- Carries the 10 kg battery of a mobile robot, which one person slides out sideways over the track.
- Battery: 300 mm long in the sliding direction, 165 wide. A lug on its front end, 100 mm wide and 3 mm thick, hangs 22 mm below its underside and has two M4 holes 70 mm apart, 13 mm below the underside.
- The tray stands on a flat lid. The track's top and the sill of the hatch in the body's side, which the lug must pass, are both 16 mm above that lid.
- M4 threads in the lid: 90 mm either way from the battery's middle along it, 99 mm either way across. Two hoops over the battery share these screws and stand on the tray.
- Load: 98 N of weight, and the same again sideways in a hard stop.
- Dry, inside the body. 20 a year.

Height comes first. The track takes 16 mm and the lug 22, and I add 4 mm of clearance, so the battery stands 42 mm above the lid.

A top-hat section in 2 mm 5052 gives that height from one folded sheet: a table 165 x 300 mm, two legs, and feet 24.5 mm wide. The table bends little; 98 N spread over the 165 mm span gives 98 x 165 / 8 / 200 mm³ = 10 MPa. The feet have four clearance holes over the lid's threads, and the hoops stand on them under the same screws.

At the front a flange 110 mm wide folds down 24 mm behind the battery's lug. It has holes for two M4 clinch nuts, so two screws from outside lock the battery. Reliefs at the flange's ends keep the bend from tearing. The sheet stays bare, as it is inside the body.

The part in CadQuery (millimetres):

```python
"""Battery tray. Holds the battery above the hatch's sill and the track; the battery's lug is screwed to its front flange."""

import cadquery as cq

CLEAR = {2.5: 2.9, 3: 3.4, 4: 4.5, 5: 5.5, 6: 6.6, 8: 9}  # ISO 273 medium
CLINCH = {3: (4.2, 6.3, 1.5), 4: (5.4, 7.9, 2)}  # self-clinching nuts: hole, body, height
LID_T = 3
HULL_TOP = 205
LID_TOP = HULL_TOP + LID_T
BODY_T = 2
BATTERY = (300, 165, 185)
BATTERY_Z = 250
STRAP_X = (-90, 90)
STRAP_SCREW = 99
BATTERY_LUG = (100, 22, 3)
BATTERY_SCREWS = [(-35, -13), (35, -13)]

STRAP_SCREWS = [(x, y) for x in STRAP_X for y in (-STRAP_SCREW, STRAP_SCREW)]
TRAY_H, STRAP_FOOT = BATTERY_Z - LID_TOP, STRAP_SCREW + 8
BEND_IN, BEND_OUT = BODY_T, 2 * BODY_T  # bend radii


def top_hat(half, low, high):
    """A sheet's section from foot to foot; low and high are its upper faces."""
    inner = half - BODY_T
    return (
        cq.Workplane("YZ")
        .moveTo(0, high)
        .lineTo(half - BEND_OUT, high)
        .tangentArcPoint((half, high - BEND_OUT), relative=False)
        .lineTo(half, low + BEND_IN)
        .tangentArcPoint((half + BEND_IN, low), relative=False)
        .lineTo(STRAP_FOOT, low)
        .lineTo(STRAP_FOOT, low - BODY_T)
        .lineTo(half + BEND_IN, low - BODY_T)
        .tangentArcPoint((inner, low + BEND_IN), relative=False)
        .lineTo(inner, high - BEND_OUT)
        .tangentArcPoint((inner - BEND_IN, high - BODY_T), relative=False)
        .lineTo(0, high - BODY_T)
        .mirrorY()
    )


half = BATTERY[0] / 2
tray = top_hat(BATTERY[1] / 2, BODY_T - TRAY_H, 0).extrude(half, both=True)

# The front flange with its reliefs
length, height = BATTERY_LUG[0] + 10, BATTERY_LUG[1] + 2
relief, root = 1.5 * BODY_T, 3 * BODY_T
reliefs = cq.Workplane("XY", origin=(half - root, 0, -BODY_T - 0.1)).box(
    root + 1, length + 2 * relief, BODY_T + 1.1, centered=(False, True, False)
)
flange = (
    cq.Workplane("XZ")
    .moveTo(half - root, 0)
    .lineTo(half - BEND_OUT, 0)
    .tangentArcPoint((half, -BEND_OUT), relative=False)
    .lineTo(half, -height)
    .lineTo(half - BODY_T, -height)
    .lineTo(half - BODY_T, -BEND_OUT)
    .tangentArcPoint((half - BEND_OUT, -BODY_T), relative=False)
    .lineTo(half - root, -BODY_T)
    .close()
    .extrude(length / 2, both=True)
)
tray = tray.cut(reliefs).union(flange)

strap_holes = (
    cq.Workplane("XY", origin=(0, 0, BODY_T - TRAY_H))
    .pushPoints(STRAP_SCREWS)
    .circle(CLEAR[4] / 2)
    .extrude(-BODY_T)
)
# On the front of the tray; z counts from the battery's underside.
battery_holes = (
    cq.Workplane("YZ", origin=(half, 0, 0))
    .pushPoints(BATTERY_SCREWS)
    .circle(CLINCH[4][0] / 2)
    .extrude(-BODY_T)
)

result = tray.cut(strap_holes).cut(battery_holes)
```
